Skirt and working deck of a benchtop analyzer, in one. Millimetres: x from the middle, y from the front, z from the bench.

- Skirt from z 60, 5 outside the base's rim: x ±455, y 5–655, with a bay to x 511 at y 120–602.
- Deck underside z 200, on posts. M4 screws: (−370,45), (5,42), (375,45), flush under a seal; (±358,515), (±358,626).
- Racks pass, 1.5 clear: −338.5…−187.5 × 68…258; −338.5…−263.5 × 259…405; −111…−18 × 68…258.
- Also pass: pump panel 412…486 × 165…535; cables −335…320 × 585…635 and −262…−110 × 500…538; needles 110…174 × 358…375; tubes 131…169 × 444…452.
- Round: Ø105.8 (142,130); Ø30 (−190,312); Ø18 (−122,312); Ø10 (120,412), (164,412); probe Ø1.5 (25,273).
- Screws: M6 (−145,424); M4 (−142,301), (−142,323), (−260,562), (−50,562).
- Door 331 wide, centred x 191, to z 194.
- Splashes; 200 yearly.

At 200 a year, an injection tool for a piece almost a metre wide is hard to pay back. I vacuum-form ABS sheet to a 4 mm wall over one form and rout the openings afterwards.

Forming sets the outside shape. The walls lean 1.2° so that the shell releases. The front corners have R45, the rear ones R25 and the deck's edge R8, since the sheet thins at sharp corners.

Only 1 mm separates the sample racks from the standards rack, too little for a bar of plastic, so the two share one L-shaped opening. Its corners are R3.5, which a 6 mm cutter can follow. The cables get three slots instead of one; the bridges between them, 15 and 20 mm wide, tie the rear edge to the deck.

The three front screws are countersunk so that the seal lies flat over them. Their heads go 2.2 mm deep, which leaves 1.8 mm of wall below. The doorway is open at the bottom, so the skirt needs no thin strip under the door.

The model, in CadQuery:

```python
"""Body shell; z = 0 is the skirt's lower edge, 60 above the bench."""

from math import cos, radians, sin, tan
import cadquery as cq

WALL, DRAFT = 4, 1.2  # formed ABS
BODY_W, BODY_D, SKIRT_Z, DECK_Z = 920, 660, 60, 204
FRONT_R, REAR_R, EDGE_R = 45, 25, 8
SIDE_X0, SIDE_X1, SIDE_Y0, SIDE_Y1 = 404, 516, 115, 607  # side housing
DOOR_X = 191
DOOR_W = 332
DOOR_H = 135
FRONT_POSTS = [(-370, 45), (5, 42), (375, 45)]
REAR_POSTS = [(x, y) for x in (-358, 358) for y in (515, 626)]
GUARD_X0 = -280
GUARD_X1 = -30
GUARD_Y1 = 548
GUARD_FEET, GUARD_SLOT = [(x, GUARD_Y1 + 14) for x in (GUARD_X0 + 20, GUARD_X1 - 20)], (-262, -110, 500, 538)
CABLE_SLOTS = [(-335, -165), (-150, 30), (50, 320)]
RACK_Y = 163
RACK_L = 190
SAMPLE_W, SAMPLE_X = 37, [-320 + 38 * k for k in range(4)]
REAGENT_W, REAGENT_X = 46, [-88, -41]
STANDARDS_W, STANDARDS_L, STANDARDS_AT = 75, 146, (-301, 332)
ARM_AT = (-190, 312)
LINK = 140
INNER_ANGLE = -76
WELL_X = 2 * LINK * cos(radians(INNER_ANGLE))
BLOCK_SCREWS = [(48, -11), (48, 11)]
WELL_D = 18
STANDPIPE_AT = (-145, 424)
SPLINE_NUT_D = 30
RING_AT = (142, 248)
RING_R = 120
CUVETTES = 60
STEP = 360 / CUVETTES
DISPENSE_ANGLE = 28 * STEP
HATCH_AT = (142, 130)
HATCH_D = 114
WASH_Y = 164
WASH_RODS = 22
WASH_ROD_D = 10
HEAD_Y1 = 178
CLEAR = {2.5: 2.9, 3: 3.4, 4: 4.5, 5: 5.5, 6: 6.6}


def polar(r, angle):
    return (r * cos(radians(angle)), r * sin(radians(angle)))


def moved(points, by):
    return [(x + by[0], y + by[1]) for x, y in points]


def block(x0, x1, y0, y1, z0, z1, r):
    """A box between two corners; r rounds its upright edges."""
    return (
        cq.Workplane("XY")
        .box(x1 - x0, y1 - y0, z1 - z0, centered=False)
        .translate((x0, y0, z0))
        .edges("|Z")
        .fillet(r)
    )


def outline(corners):
    """An outline through corners (a, b) or (a, b, radius)."""
    points = [c[:2] for c in corners]
    sketch = cq.Sketch().polygon(points + points[:1])
    for a, b, r in (c for c in corners if len(c) == 3):
        sketch = sketch.vertices(cq.selectors.NearestToPointSelector((a, b, 0))).fillet(r).reset()
    return sketch


def body_form(inset, z0=0):
    """The body's skin, set in by inset, from z0 above its skirt."""
    i, x = inset + z0 * tan(radians(DRAFT)), BODY_W / 2
    plan = outline([(-x + i, i, FRONT_R - i), (x - i, i, FRONT_R - i), (x - i, SIDE_Y0 + i, 6 + i), (SIDE_X1 - i, SIDE_Y0 + i, 14 - i),
                    (SIDE_X1 - i, SIDE_Y1 - i, 14 - i), (x - i, SIDE_Y1 - i, 6 + i), (x - i, BODY_D - i, REAR_R - i), (-x + i, BODY_D - i, REAR_R - i)])
    return (
        cq.Workplane("XY", origin=(0, 0, z0))
        .placeSketch(plan)
        .extrude(DECK_Z - SKIRT_Z - inset - z0, taper=DRAFT)
        .faces(">Z")
        .edges()
        .fillet(EDGE_R - inset)
    )


DOORWAY = [(DOOR_X + DOOR_W / 2, -10), (DOOR_X + DOOR_W / 2, DOOR_H, 3.7), (DOOR_X - DOOR_W / 2, DOOR_H, 3.7), (DOOR_X - DOOR_W / 2, -10)]
WASH_ROD_AT = [(-WASH_RODS, WASH_Y), (WASH_RODS, WASH_Y)]

top, gap = DECK_Z - SKIRT_Z, 1.5
z = (top - WALL - 1, top)
depth = z[1] - z[0]
x0, x1, x2 = SAMPLE_X[0] - SAMPLE_W / 2 - gap, SAMPLE_X[-1] + SAMPLE_W / 2 + gap, STANDARDS_AT[0] + STANDARDS_W / 2 + gap
y0, y1, y2 = RACK_Y - RACK_L / 2 - gap, RACK_Y + RACK_L / 2 + gap, STANDARDS_AT[1] + STANDARDS_L / 2 + gap

shell = body_form(0).cut(body_form(WALL, -1))
shell = shell.cut(cq.Workplane("XZ", origin=(0, 12, 0)).placeSketch(outline(DOORWAY)).extrude(13))

racks = outline([(x, y, 3.5) for x, y in ((x0, y0), (x1, y0), (x1, y1), (x2, y1), (x2, y2), (x0, y2))])
shell = shell.cut(cq.Workplane("XY", origin=(0, 0, z[0])).placeSketch(racks).extrude(depth))  # sample racks
shell = shell.cut(block(REAGENT_X[0] - REAGENT_W / 2 - gap, REAGENT_X[1] + REAGENT_W / 2 + gap, y0, y1, *z, r=3.5))
shell = shell.cut(block(SIDE_X0 + 6, SIDE_X1 - 18, SIDE_Y0 + 35, SIDE_Y1 - 35, *z, r=6))  # fluid panel
for a, b in CABLE_SLOTS:
    shell = shell.cut(block(a, b, 585, 635, *z, r=10))
shell = shell.cut(block(*GUARD_SLOT, *z, r=10))
shell = shell.cut(block(RING_AT[0] - 12, RING_AT[0] + 28, RING_AT[1] + HEAD_Y1 + 17, RING_AT[1] + HEAD_Y1 + 27, *z, r=4))  # the wash head's tubes
shell = shell.cut(block(RING_AT[0] - 33, RING_AT[0] + 33, RING_AT[1] + RING_R - 11, RING_AT[1] + RING_R + 8, *z, r=6))  # wash needles

shell = (
    shell.copyWorkplane(cq.Workplane("XY", origin=(0, 0, top)))
    .pushPoints([HATCH_AT]).hole(HATCH_D - 8, depth)
    .pushPoints([ARM_AT]).hole(SPLINE_NUT_D + 3, depth)
    .pushPoints(moved([(WELL_X, 0)], ARM_AT)).hole(WELL_D + 2, depth)
    .pushPoints(moved([polar(RING_R, DISPENSE_ANGLE)], RING_AT)).hole(8, depth)
    .pushPoints(moved(WASH_ROD_AT, RING_AT)).hole(WASH_ROD_D + 2, depth)
    .pushPoints([STANDPIPE_AT]).hole(CLEAR[6], depth)
    .pushPoints(REAR_POSTS + GUARD_FEET + moved(BLOCK_SCREWS, ARM_AT)).hole(CLEAR[4], depth)
    .pushPoints(FRONT_POSTS).cskHole(CLEAR[4], 2 * 1.12 * 4, 90, depth)  # countersunk for ISO 10642
)

result = shell
```
